- Keeps stray light out of a distance sensor that looks out through a robot's tinted visor. Light reflected inside the visor must not pass from emitter to receiver, nor from nearby infrared lamps.
- Datum: middle of the sensor's front face, in mm.
- Sensor: 4.9 × 2.5, emitter and receiver at x ±1.5, each with a field of 18°.
- Visor: inner face 1.37 in front of the middle and 1.23 at x ±3.5. At assembly it comes down 15° off the upright, toward the sensor, so for about its last 4 mm it slides down the part's face while squeezing it.
- Screw heads on the sensor's board start 4.9 to either side; the board ends 3.9 above the middle.
- No load but the visor's own pressure, and its drag at assembly; 10 to 50 °C.
- 100,000 a year.

The gap varies from about 1.2 to 1.4 mm, and assembly adds its own scatter. A soft pad takes that up where a moulded wall would leave a slit. Black foam 1.8 mm thick is squeezed by a fifth to a third and touches the visor all round.

At 7 × 4.2 mm it overlaps the sensor by about 1 mm on each side and stays 1.4 mm from the screw heads. Its corners are rounded to 2 mm.

Two 1.6 mm ports sit over emitter and receiver, with 1.4 mm of foam between them as the light barrier. An 18° field widens by only 0.2 mm to each side over the gap, so the ports don't cut it.

The shape is flat with two round holes, so a die machined from solid steel cuts it from self-adhesive sheet in one stroke. The ports lie too close to each other and to the edge for the punches of a steel-rule die. The adhesive holds it on the sensor until the visor comes down. The visor then slides over the foam and can drag its face along. The ports have at most 0.6 mm to spare round the field there, so the sheet needs a smooth black film on the visor's side. Whether the ports stay in place is still to be tried on the first robots.

The part in CadQuery (millimetres):

```python
"""Ranger seal."""

import cadquery as cq

RANGER_PORT_X = 1.5
RANGER_SEAL, RANGER_SEAL_R, RANGER_PORT_D = (7, 4.2, 1.8), 2, 1.6  # squeezed against the visor, it parts emitter, receiver and night lamps
SIDES = (1, -1)

seal = (
    cq.Workplane("XY")
    .box(*RANGER_SEAL, centered=(True, True, False))
    .edges("|Z")
    .fillet(RANGER_SEAL_R)
    .faces(">Z")
    .workplane(origin=(0, 0, 0))
    .pushPoints([(s * RANGER_PORT_X, 0) for s in SIDES])
    .hole(RANGER_PORT_D)
)

result = seal
```
